Needed: 500,000 seals a year for a glass food jar with a glass lid. The seal keeps out kitchen damp; there is no pressure.

Heights are from the flat underside of the lid's flange, radii from the common axis. The flange is flat to 39 mm radius. Below it the lid's spigot is 33 mm in radius for 1.9 mm, then swells to a retaining bead of 33.7 mm radius at 3 mm down. The jar's rim is crowned, with its peak at 38.2 mm radius, and lies 2.5 mm below the flange when clamped. The rim may be 0.3 mm out of flat.

The clamp and hinge supply only about 98 N in total. The seal stays on the lid when it opens, comes off by hand for washing, and sees food and dishwashers.

With 98 N spread over 240 mm of rim, there is only 0.4 N per millimetre. A wide flat face would hardly compress, so the seal works on a narrow ridge of soft silicone, 30 Shore A.

The ridge is 1.1 mm high and tapers from 1.6 mm at its root to 0.3 mm at its tip. Behind it is a 1.9 mm web, backed by the flat flange. The full 3 mm is squeezed to 2.5 mm, or 17%.

The bore is 32.5 mm in radius, so it stretches 0.5 mm onto the spigot and sits above the retaining bead. Stretching carries the ridge from 37.8 mm out to the rim's peak at 38.2 mm.

It is compression moulded. The outer edge is widest at 40.2 mm radius, near its lower side, and the mould parts there, which keeps flash off both sealing faces.

CAD program (CadQuery, mm):

```python
"""Gasket."""

import cadquery as cq

SPIGOT_R = 33
GASKET_R, GASKET_TOP_R, GASKET_EDGE = 40.2, 39.4, 1.7
GASKET_THICKNESS, GASKET_WEB, GASKET_STRETCH = 3, 1.9, 0.5
RIDGE_R, RIDGE_TIP, RIDGE_ROOT = 37.8, 0.3, 1.6  # the ridge that seals on the rim

bore_r = SPIGOT_R - GASKET_STRETCH
gasket = (
    cq.Workplane("XZ")
    .polyline([
        (bore_r, 0), (bore_r, -GASKET_WEB), (RIDGE_R - RIDGE_ROOT / 2, -GASKET_WEB),
        (RIDGE_R - RIDGE_TIP / 2, -GASKET_THICKNESS), (RIDGE_R + RIDGE_TIP / 2, -GASKET_THICKNESS),
        (RIDGE_R + RIDGE_ROOT / 2, -GASKET_WEB), (GASKET_R, -GASKET_EDGE), (GASKET_TOP_R, 0),
    ])
    .close()
    .revolve(360, (0, 0, 0), (0, 1, 0))
)

result = gasket
```
